Design the body of a small air clamp. Heights are from its base; the front carries the air fittings.
- A piston seal runs in a 25 mm bore. Pressure is 10 bar, with 15 bar proof.
- A rod cover with a 27 mm spigot fills heights 50.5 to 74.5. A 1.2 mm snap ring of 28 mm outside diameter lies on it.
- An end cover for a 27 mm seat fills heights 3 to 7, with a 1.2 mm DIN 472 circlip below.
- Two M5 fittings feed air: one just above the end cover, one to the rod cover's front below height 69.
- A sealed M5 × 0.5 set screw enters from the front at height 60. Its 6 mm head ends 21.45 mm from the axis.
- Four fixture screws stand on a 28 mm square: M5 through, or M6 into either end.
- 4 mm round switches lie along the other sides.
- Room: 48 mm square.
- 1,500 a year.

Most of this shape is constant along its length, so I extrude it in 6063-T6. The die gives the switch slots, the cored corner holes and a front rib. Sawing, boring, drilling and tapping follow; the bore is honed and hard anodised.

The section is 40 mm square. Over the 27 mm seat that leaves 6.5 mm of wall, all of which an M5 port with its runout would use. The rib adds 2 mm, so a 2 mm feed hole can continue inward. It also covers the set screw's head.

The fixing screws' 9 mm counterbores come closest to the pressure, with 1.8 mm of wall. At proof this sees 1.5 × 13.5 / 1.8 = 11 MPa.

Each cover has a 27 mm seat, wider than the bore, with a ring groove. The upper side holes open into that seat, and a 15 degree lead-in lies below them, so the piston seal crosses no hole edge on its way in.

The model, in CadQuery:

```python
"""Body 25."""

import math
import cadquery as cq

EDGE = 0.3  # broken edge
CHAMFER = 0.5
LEAD_R, LEAD_Z = 0.4, 0.7  # 30 degree lead-in for seals and press fits
RIB_FILLET = 1
CHANNEL_DEPTH, CHANNEL_MARGIN = 0.8, 3.2  # recess round each pair of switch slots
SLOT_D, SLOT_SINK, SLOT_LIP = 4.1, 2.1, 0.3
MOUNT_HOLE = 5.1  # drilled true to the bore
MOUNT_THREAD, MOUNT_THREAD_DEPTH = 6, 17  # ISO 965 M6-6H at both ends; M5 passes through
MOUNT_CBORE, MOUNT_CBORE_DEPTH = 9, 7  # for ISO 4762 M5 heads
FEED_OFFSET = 1  # each feed hole lies this far inboard of its port
PORT_RUNOUT = 1.5  # drilled under the thread
SNAP_LAND, SNAP_GROOVE, SNAP_DEPTH = 1.3, 1.3, 0.5  # groove for the snap ring
PRY_NOTCH, PRY_REACH = 6, 2.5  # behind the boss, for a pick at the ends of a snap ring that has no eyes
BORE_LEAD_R, BORE_LEAD_Z = 0.4, 1.5  # 15 degree lead-in for the piston seal, below the side holes
END_FLANGE = 4
END_PAD = 1
COVER_LIFT = 0.3  # the set screw lifts the rod cover off its step, against the snap ring
COVER_FLAT = 3  # one flat down the spigot is the air way and the seat of the guide pin's head
PIN_HEAD_T = 2.3
PIN_CONE = 4.8
SCREW_HEAD = 6
SCREW_HEAD_L = 3.3
SCREW_TIP = 1.5
SCREW_OFFSET = 0.3  # its axis lies above the pin's by more than the heights can stray, so its point always lifts
SCREW_RESERVE = 0.35  # free travel under its head
REAM_STOCK, REAM_RUNOUT = 0.2, 0.5  # drilled under the reamed seat
PISTON_H = 11
PISTON_HUB = 3.5
SPACER_T = 3
BUMPER_T = 2.5
BUMPER_SEAT = 1
M5_D, M5_CORE, M5_DEPTH, M5_FEED = 5, 4.2, 5, 2
M5_FINE_D = 5

length, side, holes, slots = 77, 40, 28, 11
rib, rib_top, rib_foot = 22, 10, 14
lower_port_z, upper_port_z, screw_z = 7.5, 69, 60
swing_stroke, clamp_stroke, seat_depth, set_screw_l = 12, 10, 7, 10
bore, seat, clip = 25 / 2, 27 / 2, 28.4 / 2
clip_groove = 1.3

# Heights (_z) are above the base, released
stroke = swing_stroke + clamp_stroke
end_cover_z = seat_depth - END_FLANGE
piston_z = seat_depth + END_PAD + BUMPER_T - BUMPER_SEAT + stroke
spacer_z = piston_z + PISTON_H + PISTON_HUB
shoulder_z = spacer_z + SPACER_T - BUMPER_SEAT
cover_z = shoulder_z + BUMPER_T
step_z = cover_z - COVER_LIFT
cover_flat = seat - COVER_FLAT  # from the rod's axis, as are the next three
pin_end = cover_flat + PIN_HEAD_T
screw_tip = pin_end - (PIN_CONE - SCREW_TIP) / 2 + SCREW_OFFSET
screw_end = screw_tip + set_screw_l
screw_seat_depth = rib - screw_end + SCREW_HEAD_L + SCREW_RESERVE
snap = seat + SNAP_DEPTH
clip_z, land_z, groove_z = end_cover_z - clip_groove, length - SNAP_LAND, length - SNAP_LAND - SNAP_GROOVE


def turned(*points):
    """A round piece about the Z axis, from (radius, height) corners."""
    return cq.Workplane("XZ").polyline(points).close().revolve(360, (0, 0, 0), (0, 1, 0))


def in_port_face(tool, z):
    """The tool, sunk into the port rib at that height."""
    return tool.rotate((0, 0, 0), (1, 0, 0), 90).translate((0, -rib, z))


def extrusion():
    """The extrusion without its bore: port rib in front, two switch slots in each other side."""
    half, channel = side / 2, slots / 2 + CHANNEL_MARGIN
    port_rib = (
        cq.Workplane()
        .polyline([(-rib_foot / 2, -half), (-rib_top / 2, -rib), (rib_top / 2, -rib), (rib_foot / 2, -half)])
        .close()
        .extrude(length)
    )
    profile = (
        cq.Workplane()
        .rect(side, side)
        .extrude(length)
        .edges("|Z")
        .fillet((side - holes) / 2)
        .union(port_rib)
        .edges("|Z")
        .filter(lambda e: e.Center().y < 0 and abs(e.Center().x) < rib_foot / 2 + 0.1)
        .fillet(RIB_FILLET)
    )
    switch_slots = (
        cq.Workplane()
        .polyline([(half, -channel), (half, channel), (half - CHANNEL_DEPTH, channel - CHANNEL_DEPTH),
                   (half - CHANNEL_DEPTH, CHANNEL_DEPTH - channel)])
        .close()
        .extrude(length)
        .union(
            cq.Workplane()
            .pushPoints([(half - SLOT_SINK, -slots / 2), (half - SLOT_SINK, slots / 2)])
            .circle(SLOT_D / 2)
            .extrude(length)
        )
    )
    for angle in (0, 90, 180):
        profile = profile.cut(switch_slots.rotate((0, 0, 0), (0, 0, 1), angle))

    def is_lip(edge):
        x, y = abs(edge.Center().x), edge.Center().y
        return abs(max(x, y) - half + CHANNEL_DEPTH) < 0.01 and min(x, abs(y)) < (slots + SLOT_D) / 2

    return profile.edges("|Z").filter(is_lip).fillet(SLOT_LIP)


body = extrusion()

# Honed bore, with a cover seat and a ring groove at each end. The upper side holes open into the seat, clear of the piston seal going in
# Each groove's inner wall, which carries no load, has a 30 degree lead-in for the cover's O-ring
body = body.cut(turned(
    (0, 0), (seat + LEAD_R, 0), (seat, LEAD_Z), (seat, clip_z), (clip, clip_z), (clip, end_cover_z),
    (seat + EDGE, end_cover_z), (seat, end_cover_z + CHAMFER),
    (seat, seat_depth), (bore + EDGE, seat_depth), (bore, seat_depth + EDGE),
    (bore, step_z - BORE_LEAD_Z), (bore + BORE_LEAD_R, step_z), (seat, step_z),
    (seat, groove_z - CHAMFER), (seat + EDGE, groove_z), (snap, groove_z), (snap, land_z), (seat, land_z),
    (seat, length - LEAD_Z), (seat + LEAD_R, length), (0, length)))
body = body.cut(
    cq.Workplane(origin=(0, seat + PRY_REACH - PRY_NOTCH / 2, groove_z))
    .circle(PRY_NOTCH / 2)
    .extrude(length - groove_z)
)

# Mounting holes
end = [
    (0, 0), (MOUNT_CBORE / 2 + EDGE, 0), (MOUNT_CBORE / 2, EDGE), (MOUNT_CBORE / 2, MOUNT_CBORE_DEPTH),
    (MOUNT_THREAD / 2, MOUNT_CBORE_DEPTH), (MOUNT_THREAD / 2, MOUNT_THREAD_DEPTH), (MOUNT_HOLE / 2, MOUNT_THREAD_DEPTH),
]
mount = turned(*end, *[(r, length - z) for r, z in reversed(end)])
for x in (-holes / 2, holes / 2):
    for y in (-holes / 2, holes / 2):
        body = body.cut(mount.translate((x, y, 0)))

# Ports and their feed holes
port = turned(
    (0, 0), (M5_D / 2 + EDGE, 0), (M5_D / 2, -EDGE), (M5_D / 2, -M5_DEPTH), (M5_CORE / 2, -M5_DEPTH),
    (M5_CORE / 2, -M5_DEPTH - PORT_RUNOUT), (0, -M5_DEPTH - PORT_RUNOUT))
feed = cq.Workplane().circle(M5_FEED / 2).extrude(-rib)
for z, offset in ((lower_port_z, FEED_OFFSET), (upper_port_z, -FEED_OFFSET)):
    body = body.cut(in_port_face(port, z)).cut(in_port_face(feed, z + offset))

# Set screw's thread, and the reamed seat of its head
drilled = (SCREW_HEAD - REAM_STOCK) / 2
screw_hole = turned(
    (0, 0), (SCREW_HEAD / 2 + EDGE, 0), (SCREW_HEAD / 2, -EDGE * math.sqrt(3)), (SCREW_HEAD / 2, -screw_seat_depth),
    (drilled, -screw_seat_depth), (drilled, -screw_seat_depth - REAM_RUNOUT),
    (M5_FINE_D / 2, -screw_seat_depth - REAM_RUNOUT), (M5_FINE_D / 2, -rib), (0, -rib))
body = body.cut(in_port_face(screw_hole, screw_z))

result = body
```
